A dredging robot drags its supply hoses and cable, and this part carries their coupler plate high behind the hull, so that the tracks don't run over them in reverse. It starts on the hull's rear wall, which is upright from 356 to 440 mm above the floor, and ends at the plate: upright, 200 mm wide, 486 mm behind the wall and 690 to 794 mm above the floor, on the same centreline. Between the two it also holds a cross bar 70 mm long, with an M8 thread in each end, to which the strain rope is tied; the rope can pull with 3 kN, the robot's own weight, backward, up or down, under water, and 50 are needed a year.

The part is a cantilever that must be stiff both ways and easy to weld at both ends. A channel does this with one laser-cut blank and two bends: 5 mm S235, 70 mm wide inside and 64 high, rising at 35 degrees over 590 mm. The flanges' ends are cut to stand upright, so they butt squarely on wall and plate. The web's ends are cut square to its slope: they touch along one edge and leave a groove 3 mm wide, and up to 6 mm at the bends, for the weld to fill.

The cross bar fits between the flanges, on two 9 mm holes 218 mm up the boom. A rope that pulls up from there has a lever of at most 222 mm to the root: 670 N m over a section modulus of 9.5 cm³ across the drain hole, or 70 MPa. But the bar lies inside the channel, and the web rises behind it, so a rope that pulls backward or down can't run straight. Led out with the hoses, it bends over the coupler plate's top edge, 654 mm from the root, where 3 kN give up to 1960 N m, or 206 MPa. That is under the 235 MPa yield by only 12%, and the edge would chafe the rope, which needs a sleeve of hose there. A flat strip of the same thickness would fold. The open top leaves the bar and its bolts within reach. But it also makes a pocket 72 mm deep against the hull's wall, where water and sludge would stay when the robot is lifted out. So the web has a 12 mm drain hole on the centreline, 15 mm from the root. The 9 mm of web below the hole are left for the weld, and hold back a puddle 5 mm deep. The hole takes 3% off the section modulus: without it, the 206 MPa would be 200.

The part in CadQuery (millimetres):

```python
"""Tail boom, drawn lying on its side: one flange is flat on XY, with its inner face on z = 0. X runs from that flange's free edge
to the web, and Y up the boom from the web's end at the hull."""

import math
import cadquery as cq

CLEAR = {3: 3.4, 4: 4.5, 5: 5.5, 6: 6.6, 8: 9, 10: 11}
BOOM_RISE = 35
BOOM_L = 590
BOOM_HALF = 35
BOOM_DEEP = 59
BOOM_T = 5
BOOM_BEND_R = 6
BOOM_STAY = (218, 44)  # along the boom, above its web
BOOM_DRAIN = (12, 15)  # hole in the web that empties the pocket at the hull: diameter, and distance from the root

slope = math.tan(math.radians(BOOM_RISE))
rake = BOOM_DEEP * slope  # both ends stand upright
flange_l = BOOM_L + BOOM_T * slope
bend_x = BOOM_DEEP - BOOM_BEND_R
bend_y = BOOM_BEND_R * slope
outer_r = BOOM_BEND_R + BOOM_T
c = math.cos(math.radians(45))

flange = (
    cq.Workplane("XY")
    .polyline([(0, rake), (bend_x, bend_y), (bend_x, flange_l + bend_y), (0, flange_l + rake)])
    .close()
    .moveTo(BOOM_DEEP - BOOM_STAY[1], BOOM_STAY[0])
    .circle(CLEAR[8] / 2)
    .extrude(BOOM_T)
)

# The bend starts where the flange's raked end meets it, and stops level with the web
bend = (
    cq.Workplane("XZ", origin=(bend_x, bend_y, -BOOM_BEND_R))
    .moveTo(0, BOOM_BEND_R)
    .lineTo(0, outer_r)
    .threePointArc((outer_r * c, outer_r * c), (outer_r, 0))
    .lineTo(BOOM_BEND_R, 0)
    .threePointArc((BOOM_BEND_R * c, BOOM_BEND_R * c), (0, BOOM_BEND_R))
    .close()
    .extrude(-(BOOM_L - bend_y))
)

web = (
    cq.Workplane("YZ", origin=(BOOM_DEEP, 0, -BOOM_HALF))
    .center(BOOM_L / 2, 0)
    .rect(BOOM_L, 2 * (BOOM_HALF - BOOM_BEND_R))
    .moveTo(BOOM_DRAIN[1] - BOOM_L / 2, 0)
    .circle(BOOM_DRAIN[0] / 2)
    .extrude(BOOM_T)
)

sides = flange.union(bend)
result = web.union(sides).union(sides.mirror("XY", (0, 0, -BOOM_HALF)))
```
